Design the housing that holds a servo inside the right wing of a drone; the same piece serves the right tail panel, so 300 a year.

Datum: the centre of the opening in the lower skin, on the skin's inside; x aft, y outboard, z up. The opening is 51 x 57 mm, the long way along y, and a cover fills it, held by four 2.9 mm tapping screws at x ±21, y ±24. The upper skin leaves 18 mm of height at the tightest.

The servo measures 30 x 35.5 x 10 mm. Its shaft lies along y at x 7.5, z 6.3. The arm turns at y 20.5 and reaches down through the cover; the case lies inboard of it, from y 15 to -20.5, centred on x 0. Lugs 1.5 mm thick take two of the same screws at x ±18.5, y -2.8. The lead leaves inboard.

The arm pulls with up to 111 N along x, 18 mm below the shaft.

A stepped pocket with screw holes and a flange is costly to machine and too few a year for a mould, so I print it in PETG. Printed with its roof on the bed, every pocket opens upward and needs no support. The flange, 3 mm wide all round, grows out of the wall on a slope for the same reason. It also gives the bond to the lower skin its area.

The tub is 16 mm high, inside the 18 mm available. The servo's pocket has 0.3 mm at the sides and runs 4 mm past the arm's plane, so the arm can swing. The lugs rest in a wider, shallower pocket, with about 9 mm of plastic above them for the screws. All six pilot holes are 2.5 mm.

At peak the lugs see 111 N of shear and 2,000/37 = 54 N up and down. The arm also pulls 23.3 mm outboard of the screws, which twists the servo about z with 111 x 23.3 = 2,590 N mm and adds 2,590/37 = 70 N along y at each screw. With half the shear, that makes √(55.5² + 70²) = 89 N across each. The lug pushes each screw at one end, so the plastic is pressed hardest at the hole's mouth, with about four times the mean. On the 5.7 mm of full thread behind the screw's point that is 4 x 89/(2.9 x 5.7) = 22 MPa, about half of the 45 MPa or so at which PETG yields. The screws take it all.

A 6 mm channel lets the lead out inboard, and a window in the roof saves weight.

The part in FreeCAD (millimetres):

```python
"""Right servo frame."""

import math
import FreeCAD as App
import Part
from FreeCAD import Vector

BOND = 0.1  # glue line under a skin
FIT = 0.1  # gap between the servo's case and the pocket's roof
FOIL = {1: ((0, 0), (0, 0.05), (0.17, 0.112), (0.44, 0.0952), (0.66, 0.0578), (1, 0)), -1: ((0, 0), (0, -0.028), (0.07, -0.044), (0.2, -0.044), (0.32, -0.0374), (1, 0))}
FLAP_CHORD = 58
PILOT = 2.5
SERVO, SERVO_OFFSET, SERVO_LUG = (30, 35.5, 10), (-7.5, 5.5), 18.5
BAY = (51, 57)
BAY_HEIGHT = 16
BAY_Y = 20.5
BAY_WALL = 3
COVER_SCREW = 4.5


def rounded(corners, radius):
    """A polygon with rounded corners."""
    points = [Vector(x, y, 0) for x, y in corners]
    if not radius:
        return Part.Face(Part.makePolygon(points + points[:1]))
    arcs = []
    for i, p in enumerate(points):
        u = (points[i - 1] - p).normalize()
        v = (points[(i + 1) % len(points)] - p).normalize()
        half = u.getAngle(v) / 2
        reach = radius / math.tan(half)
        middle = p + (u + v).normalize() * (radius / math.sin(half) - radius)
        arcs.append((p + u * reach, middle, p + v * reach))
    edges = []
    for i, arc in enumerate(arcs):
        edges.append(Part.Arc(*arc).toShape())
        edges.append(Part.LineSegment(arc[2], arcs[(i + 1) % len(arcs)][0]).toShape())
    return Part.Face(Part.Wire(edges))


def slab(width, height, radius, x=0.0, y=0.0):
    return rounded([(x + a * width / 2, y + b * height / 2) for a, b in ((-1, -1), (1, -1), (1, 1), (-1, 1))], radius)


WEDGE = (math.atan(FOIL[1][4][1] / (1 - FOIL[1][4][0])) - math.atan(FOIL[-1][4][1] / (1 - FOIL[-1][4][0]))) / 2
BAY_DEPTH = FLAP_CHORD * math.sin(WEDGE) - 1.8 * BOND


def span(x0, x1, y0, y1, radius=0):
    return slab(abs(x1 - x0), abs(y1 - y0), radius, (x0 + x1) / 2, (y0 + y1) / 2)


def corners_of(size, x=0.0):
    return [(x + a * size[0] / 2, b * size[1] / 2) for a in (-1, 1) for b in (-1, 1)]


def cover_screws():
    return corners_of([size - 2 * COVER_SCREW for size in BAY])


def servo_screws():
    """In the servo's own x and y."""
    return [(SERVO_OFFSET[0] + way * SERVO_LUG, SERVO_OFFSET[1] + SERVO[1] / 2) for way in (-1, 1)]


SERVO_LUG_Z = (-0.75, 0.75)
hand = -1

y = lambda v: hand * (v - BAY_Y)
deep = BAY_DEPTH + SERVO[2] / 2 + FIT

width, height, radius = BAY[0] + 2 * BAY_WALL, BAY[1] + 2 * BAY_WALL, 4 + BAY_WALL
flange = slab(width, height, radius)
rise = BAY_WALL + 0.8
inset = rise * math.tan(math.radians(40))
top = slab(width - 2 * inset, height - 2 * inset, radius - inset)
skirt = Part.makeLoft([
    flange.OuterWire.translated(Vector(0, 0, 0.8)),
    top.OuterWire.translated(Vector(0, 0, 0.8 + rise)),
], True, True)

frame = flange.extrude(Vector(0, 0, 0.8)).fuse(skirt).removeSplitter()
frame = frame.fuse(slab(*BAY, 4).extrude(Vector(0, 0, BAY_HEIGHT))).removeSplitter()

pockets = [
    (span(-SERVO[0] / 2 - 0.3, SERVO[0] / 2 + 0.3, y(-4), y(SERVO_OFFSET[1] + SERVO[1] + 0.3)), deep),
    (slab(2 * SERVO_LUG + 8, 9, 0, 0, y(servo_screws()[0][1])), BAY_DEPTH + SERVO_LUG_Z[1]),
    (span(-3, 3, y(30), y(BAY_Y + BAY[1])), deep),
    (span(3 - SERVO[0] / 2, SERVO[0] / 2 - 3, y(0), y(SERVO_OFFSET[1] + SERVO[1] - 3), 3), BAY_HEIGHT),
]
for face, depth in pockets:
    frame = frame.cut(face.extrude(Vector(0, 0, depth)))

for px, py in cover_screws() + [(x - SERVO_OFFSET[0], y(v)) for x, v in servo_screws()]:
    frame = frame.cut(Part.makeCylinder(PILOT / 2, 40, Vector(px, py, -20)))

result = frame.removeSplitter()
Part.show(result)
```
